A bought robot hand must be mounted on a tool flange with the holes and recess of ISO 9409-1-50-4-M6. The flange is 80 mm across and 11 mm thick at its threads, with a 31.5 mm centring recess, four M6 threads on a 50 mm circle and a 6 mm pin hole on the same circle, 45° from the nearest thread. The hand has an 80 mm rim with a 68 mm bore, 8.5 mm deep, held by four radial M3 screws in 3.4 mm holes 4 mm from its end, the first 20° round from the pin hole. Hand and part weigh 3 kg; the wrist can apply up to 28 N·m of twist. The hand must return to the same angle after a change, and no loose locating piece may drop out. Output is 100 a year.

Two round fits on one axis make this a turned piece of 6061-T6, with its holes drilled afterwards.

A 31.46 mm spigot, 4 mm long, centres it in the flange. The other side has a 67.96 mm spigot, 8 mm long, for the hand. Between them is an 80 mm disc, 11 mm thick. The M6 heads sink into the upper spigot, so the hand closes over them, and M6 x 20 screws reach 9 mm into the flange.

For the angle, an 8 mm hole in the underside takes the pressed shank of a stepped pin, whose 6 mm head enters the flange. The shank can't pass the flange's hole, so the pin is captive. A 4 mm vent lets out air, or a drift in.

The pin sets only this part's angle. The hand comes off by its M3 screws, and their 3.4 mm holes alone leave it 0.2 mm of play to either side at a radius of 34 mm, or 0.34°. So a hardened 3 x 8 mm dowel is pressed 5 mm deep into the disc's upper face, 37 mm from the axis and 65° round from the pin hole, midway between two radial screws. Its hole is 6 mm deep, which leaves room for the reamer's tip. The hand's maker is asked for a reamed 3.04 mm hole, 4 mm deep, in the rim, to slip over the dowel and shut it in; without that hole the hand doesn't seat. The hole leaves 0.02 mm to either side, and the hand can shift another 0.02 mm on its spigot, so it returns to within 0.04 mm at a radius of 37 mm, or 0.06°.

At 28 N·m, each radial screw carries 28 / 0.034 / 4 = 206 N. If their grip slips, the dowel meets its hole before they meet theirs, and takes it all: 28 / 0.037 = 757 N. That is 757 / 7.07 = 107 MPa of shear in the dowel and 757 / (3 x 3) = 84 MPa on the side of the hole in the aluminium rim, which both bear.

The model, in CadQuery:

```python
"""Hand adapter."""

import math
import cadquery as cq

SLIP = 0.04
PRESS = 0.02
SLEEVE_D = 80
ISO_PCD = 50
ISO_RECESS = 31.5
PIN_SHANK = 8
PIN_HOLE_L = 10.5
PIN_VENT = 4
DOWEL, DOWEL_HOLE, HAND_DOWEL_R = 3, 6, 37  # the dowel that clocks the hand, pressed in 5 deep
ADAPTER_T, HAND_SPIGOT, HAND_SPIGOT_L, HAND_SCREWS_AT = 11, 68, 8, 20
METRIC = {2: (0.4, 2.4, 3.8, 1.5), 2.5: (0.45, 2.9, 4.5, 2), 3: (0.5, 3.4, 5.5, 2.5), 4: (0.7, 4.5, 7, 3), 6: (1, 6.6, 10, 5), 8: (1.25, 9, 13, 6), 10: (1.5, 11, 16, 8), 12: (1.75, 13.5, 18, 10)}


def from_below(points):
    return [cq.Location((x, y, 0), (0, 1, 0), 180) for x, y in points]


def chamfered(*points):
    """A turned outline from corners (diameter, z) or (diameter, z, chamfer), as (radius, z)."""
    outline, plain = [], [cq.Vector(p[0] / 2, p[1]) for p in points]
    for k, (point, at) in enumerate(zip(points, plain)):
        outline += [at + (plain[i % len(plain)] - at).normalized() * point[2] for i in (k - 1, k + 1)] if len(point) > 2 else [at]
    return [(round(p.x, 4), round(p.y, 4)) for p in outline]


def tap_drill(m):
    return round(m - METRIC[m][0] + 0.001, 2 if m < 8 else 1)


def thread_depth(m):
    return {2.5: 6, 3: 8, 4: 9, 6: 12, 8: 18, 12: 24}[m]


def drill_depth(m):
    return thread_depth(m) + math.ceil(4 * METRIC[m][0]) / 2


def tapped(places, m):
    """A blind tapped hole at each place."""
    return places.cboreHole(tap_drill(m), m, thread_depth(m), drill_depth(m))


def clear(m):
    return METRIC[m][1]


def hand_adapter_outline():
    return chamfered((20, -4, 0.3), (ISO_RECESS - SLIP, -4, 0.5), (ISO_RECESS - SLIP, 0), (SLEEVE_D, 0, 1), (SLEEVE_D, ADAPTER_T, 0.5),
                     (HAND_SPIGOT - SLIP, ADAPTER_T), (HAND_SPIGOT - SLIP, ADAPTER_T + HAND_SPIGOT_L, 0.8), (20, ADAPTER_T + HAND_SPIGOT_L, 0.5))


def hand_screws(diameter, z=0):
    return [cq.Location((0, 0, 0), (0, 0, 1), HAND_SCREWS_AT + 90 * k)
            * cq.Location((diameter / 2, 0, z + HAND_SPIGOT_L / 2), (0, 1, 0), 90) for k in range(4)]


adapter = cq.Workplane("XZ").polyline(hand_adapter_outline()).close().revolve(360, (0, 0, 0), (0, 1, 0))
adapter = (
    adapter.copyWorkplane(cq.Workplane("XY", origin=(0, 0, ADAPTER_T + HAND_SPIGOT_L)))
    .polarArray(ISO_PCD / 2, 45, 360, 4)
    .cboreHole(clear(6), 11, HAND_SPIGOT_L)
)
adapter = (
    adapter.copyWorkplane(cq.Workplane("XY"))
    .pushPoints(from_below([(ISO_PCD / 2, 0)]))
    .cboreHole(PIN_VENT, PIN_SHANK - PRESS, PIN_HOLE_L)
)
adapter = tapped(adapter.copyWorkplane(cq.Workplane("XY")).pushPoints(hand_screws(HAND_SPIGOT, ADAPTER_T)), 3)
adapter = (
    adapter.copyWorkplane(cq.Workplane("XY", origin=(0, 0, ADAPTER_T)))
    .polarArray(HAND_DOWEL_R, HAND_SCREWS_AT + 45, 360, 1)  # midway between two of the hand's screws
    .hole(DOWEL - PRESS, DOWEL_HOLE)
)

result = adapter
```
